This hub ties a centrifuge rotor to its drive at 15,000 rpm. Heights are from the plane the rotor stands on.

- Spindle: 1 in 5 cone, 16 mm at height 5, ending at 20; a 4 mm cross pin, below 11; an M8 stud, engaging its nut by 8 mm.
- Body: 33 mm bore from 22 to 27.6, growing 0.025 at speed; flat face at 18; four M3 threads on a 57 mm circle, the first at 52.5 degrees.
- Knob: M32 x 1.5 internal thread from 32.5, roof at 42.5.
- Inside: 18 mm disc spring standing at 23, nut collar 18.6 mm, M22 x 1 retainer from 30.5 to 36.5. Clamp load 3 kN.
- Three 5 x 3 magnets facing down near height 13, radius 21, at 0, 30 and 100 degrees, with equal weights opposite.

The rotor must find the pin by itself. It is autoclaved at 121 °C.

One turned piece in 7075-T6 holds the cone, register and knob thread true to each other. It is hard anodised for wear, with the fits masked.

The register is 0.035 mm over the body's bore, so some grip remains after the bore has grown by 0.025. A 68 mm flange, 5 mm thick, seats on the body's face and has room for the screws and six pockets of 5.1 mm.

Two crossed slots, 4.2 mm wide, take the pin. Their 120 degree vee mouths leave four pointed teeth, so the pin slides into a slot from any angle. At 10 mm deep they exceed the stud's 8 mm of engagement, and the nut cannot catch on a perched rotor.

Above, a 19 mm chamber guides the nut's collar and the spring, and opens to the retainer's thread. The outside thread has a 3 mm relief, two pitches, at its foot for the tool to run out.

The part in FreeCAD (millimetres):

```python
"""Hub."""

from math import cos, radians, sin, sqrt, tan

import FreeCAD as App
import Part
from FreeCAD import Vector

BREAK = 0.4
WEB_Z = 18
REGISTER_D = 33
SCREWS = 4
SCREW_CIRCLE = 57
SCREW_START = 52.5
SCREW_CLEAR = 3.4
GLAND_Z = 27.6
INTERFERENCE = 0.035  # 0.027 to 0.043 in a graded pair: the register grows 0.025 at top speed, and more would add to the body's standing tension
BOSS_Z, HUB_Z, SPIGOT_D = 38.5, 41, 28.5
THREAD_D, THREAD_P, RELIEF_D = 32, 1.5, 29.7  # ISO metric fine, 6H/6g once anodised, greased
FLANGE_D, FLANGE_Z, NOSE_D, NOSE_Z = 68, 13, 26, 1
TAPER_D, GAUGE_Z, TAPER_L, TAPER, STUD_HOLE = 16, 5, 15, 1 / 5, 9  # seat for the drive spindle; 80 % contact on its gauge
SLOT_W, SLOT_DEPTH = 4.2, 10  # for the spindle's 4 mm cross pin; deeper than the stud engages, so the nut can't catch on a perched rotor
VEE_W, VEE_ANGLE = 18, 120  # the vees of two crossed slots leave four pointed teeth, which turn the pin into a slot
MOUTH_D, CHAMBER_D, CHAMBER_Z = 24, 19, 23
POCKET_D = 5.1
POCKET_DEPTH = 3.3
MAGNET_CIRCLE, MAGNET_ANGLES = 42, (0, 30, 100)  # the code that the drive reads
RETAINER_D = 22
RETAINER_Z = 30.5
RETAINER_H = 6
THREAD_Z = GLAND_Z + 2 * THREAD_P
VEE_DEPTH = VEE_W / 2 / tan(radians(VEE_ANGLE / 2))
RETAINER_TOP = RETAINER_Z + RETAINER_H


def on_taper(z):
    return (TAPER_D - TAPER * (z - GAUGE_Z)) / 2, z


def on_circle(diameter, angle, z):
    return Vector(diameter / 2 * cos(radians(angle)), diameter / 2 * sin(radians(angle)), z)


HUB_TOP = [(SPIGOT_D / 2, HUB_Z, 0.6), (SPIGOT_D / 2, BOSS_Z), (THREAD_D / 2, BOSS_Z, -1), (THREAD_D / 2, THREAD_Z), (RELIEF_D / 2, THREAD_Z),
           (RELIEF_D / 2, GLAND_Z), ((REGISTER_D + INTERFERENCE) / 2, GLAND_Z, -0.3), ((REGISTER_D + INTERFERENCE) / 2, WEB_Z, 0.6), (FLANGE_D / 2, WEB_Z, -BREAK)]
HUB_NOSE = [(NOSE_D / 2, NOSE_Z, -1), (NOSE_D / 2, FLANGE_Z, 2), (FLANGE_D / 2, FLANGE_Z, -BREAK)]
TAPER_END_R, TAPER_END_Z = on_taper(GAUGE_Z + TAPER_L)
HUB_SEAT = [on_taper(NOSE_Z), (TAPER_END_R, TAPER_END_Z), (STUD_HOLE / 2, TAPER_END_Z + TAPER_END_R - STUD_HOLE / 2)]
HUB_CHAMBER = [(MOUTH_D / 2, HUB_Z, -BREAK), (MOUTH_D / 2, RETAINER_TOP), (RETAINER_D / 2, RETAINER_TOP), (RETAINER_D / 2, RETAINER_Z),
               (CHAMBER_D / 2, RETAINER_Z), (CHAMBER_D / 2, CHAMBER_Z), (STUD_HOLE / 2, CHAMBER_Z)]
SCREW_PLACES = [on_circle(SCREW_CIRCLE, SCREW_START + i * 360 / SCREWS, 0) for i in range(SCREWS)]
MAGNET_PLACES = [on_circle(MAGNET_CIRCLE, a, FLANGE_Z) for a in MAGNET_ANGLES]
WEIGHT_PLACES = [on_circle(MAGNET_CIRCLE, a + 180, FLANGE_Z) for a in MAGNET_ANGLES]


def half_section(corners):
    """The sketch that a turned piece is revolved from."""
    points = [Vector(corner[0], 0, corner[1]) for corner in corners]
    edges = []
    ends = []
    for i, corner in enumerate(corners):
        point = points[i]
        if len(corner) == 2:
            ends.append((point, point))
            continue
        # a third number rounds (+) or chamfers (-) a square corner
        size = abs(corner[2])
        before = (points[i - 1] - point).normalize() * size
        after = (points[(i + 1) % len(points)] - point).normalize() * size
        first, last = point + before, point + after
        if corner[2] > 0:
            middle = point + (before + after) * (1 - sqrt(0.5))
            edges.append(Part.Arc(first, middle, last).toShape())
        else:
            edges.append(Part.LineSegment(first, last).toShape())
        ends.append((first, last))
    for i in range(len(ends)):
        edges.append(Part.LineSegment(ends[i - 1][1], ends[i][0]).toShape())
    return Part.Face(Part.Wire(Part.sortEdges(edges)[0]))


hub = half_section(HUB_TOP + HUB_NOSE[::-1] + HUB_SEAT + HUB_CHAMBER[::-1]).revolve(Vector(0, 0, 0), Vector(0, 0, 1), 360)

holes = [Part.makeCylinder(SCREW_CLEAR / 2, HUB_Z, place) for place in SCREW_PLACES]
holes += [Part.makeCylinder(POCKET_D / 2, POCKET_DEPTH, place) for place in MAGNET_PLACES + WEIGHT_PLACES]
hub = hub.cut(holes)

vee_points = [Vector(-VEE_W / 2, -NOSE_D, NOSE_Z), Vector(VEE_W / 2, -NOSE_D, NOSE_Z), Vector(0, -NOSE_D, NOSE_Z + VEE_DEPTH)]
vee = Part.Face(Part.makePolygon(vee_points + vee_points[:1])).extrude(Vector(0, 2 * NOSE_D, 0))
slot = Part.makeBox(SLOT_W, 2 * NOSE_D, SLOT_DEPTH, Vector(-SLOT_W / 2, -NOSE_D, NOSE_Z))
for angle in (0, 90):
    for tool in (vee, slot):
        hub = hub.cut(tool.rotated(Vector(0, 0, 0), Vector(0, 0, 1), angle))

result = hub.removeSplitter()
Part.show(result)
```
